- One flat side of a fan's outlet hood, on which the damper is set and locked.
- Datum: lower edge of the 194 high inlet; x along the flow, y up.
- Lower wall, 2 thick: inner face level for 204, then up on a 268 radius to y = 274.
- Upper wall, 2 thick: lower face at y = 194, level for 124, then up on a 76 radius to y = 274.
- The damper's 12 mm spindle passes through at (345, 228).
- Outside, a lever on the spindle has a 90° slot on a 42 radius. With the vane shut, the slot spans 135° to 225° from +x. An M5 screw through it must lock the lever and limit the vane to its 90°.
- Inside, the vane's edge passes 3 from this plate.
- It is adjusted by bare hands; 480 a year.

The plate has to close a curved duct and hold one clamp screw. I cut it by laser from 2 mm S235 in a single outline that follows the outside of both walls. It covers their edges, and the weld runs along an open corner.

The spindle hole is 12.5, which gives 0.5 of play for a welded hood. The clamp screw sits 42 from the axis at 225°, at about (315, 198). There the slot's two ends meet it exactly at shut and at fully open, so it serves as lock and as both stops.

Sheet 2 mm thick is too thin for a useful M5 thread. A 6.4 hole takes a clinch nut, pressed in from inside. Its head stands 2 proud and the vane passes at 3, so 1 mm remains. The hole is drilled to size for the press fit. The outline is broken by 0.3 on both faces before painting.

The part in build123d (millimetres):

```python
"""Lever side."""

from math import cos, radians, sin
from build123d import *

EDGE_BREAK = 0.3  # ground off the cut edges that a hand meets, before painting
SCROLL_HEIGHT = 194
HOOD_THICK, HOOD_RUN, HOOD_R, HOOD_THROAT_RUN, HOOD_THROAT_R, HOOD_HEIGHT = 2, 204, 268, 124, 74, 274
VANE_PIVOT = (345, 228)
VANE_OPEN = 90
SPINDLE_D = 12
SPINDLE_PLAY = 0.5
QUADRANT_SLOT_R = 42
CLINCH_HOLE = 6.4
Z = Vector(0, 0, 1)
BELOW = (Align.CENTER, Align.CENTER, Align.MAX)


def polar(radius, angle):
    return radius * cos(radians(angle)), radius * sin(radians(angle))


def holes(diameter, depth, *spots):
    with Locations(*spots):
        Cylinder(diameter / 2, depth, align=BELOW, mode=Mode.SUBTRACT)


def break_plate_edges(part, faces=(0, -1)):
    """Breaks the outline of a plate on its lower (0) and its upper (-1) face."""
    chamfer([edge for k in faces for edge in part.faces().sort_by(Axis.Z)[k].outer_wire().edges()], EDGE_BREAK)


def make_hood_side():
    outer, inner, roof = HOOD_RUN + HOOD_R + HOOD_THICK, HOOD_THROAT_RUN + HOOD_THROAT_R, SCROLL_HEIGHT + HOOD_THICK
    with BuildPart() as side:
        with BuildSketch():
            with BuildLine():
                Polyline((HOOD_THROAT_RUN, roof), (0, roof), (0, -HOOD_THICK), (HOOD_RUN, -HOOD_THICK))
                CenterArc((HOOD_RUN, HOOD_R), HOOD_R + HOOD_THICK, -90, 90)
                Polyline((outer, HOOD_R), (outer, HOOD_HEIGHT), (inner, HOOD_HEIGHT), (inner, roof + HOOD_THROAT_R))
                CenterArc((HOOD_THROAT_RUN, roof + HOOD_THROAT_R), HOOD_THROAT_R, -90, 90)
            make_face()
            with Locations(VANE_PIVOT):
                Circle((SPINDLE_D + SPINDLE_PLAY) / 2, mode=Mode.SUBTRACT)
        extrude(amount=HOOD_THICK)
        break_plate_edges(side.part)
    return side.part


DAMPER_CLAMP = Vector(VANE_PIVOT) + Vector(polar(QUADRANT_SLOT_R, 180 + VANE_OPEN / 2))

with BuildPart() as side:
    add(make_hood_side())
    holes(CLINCH_HOLE, HOOD_THICK, Pos(DAMPER_CLAMP + Z * HOOD_THICK))

result = side.part
```
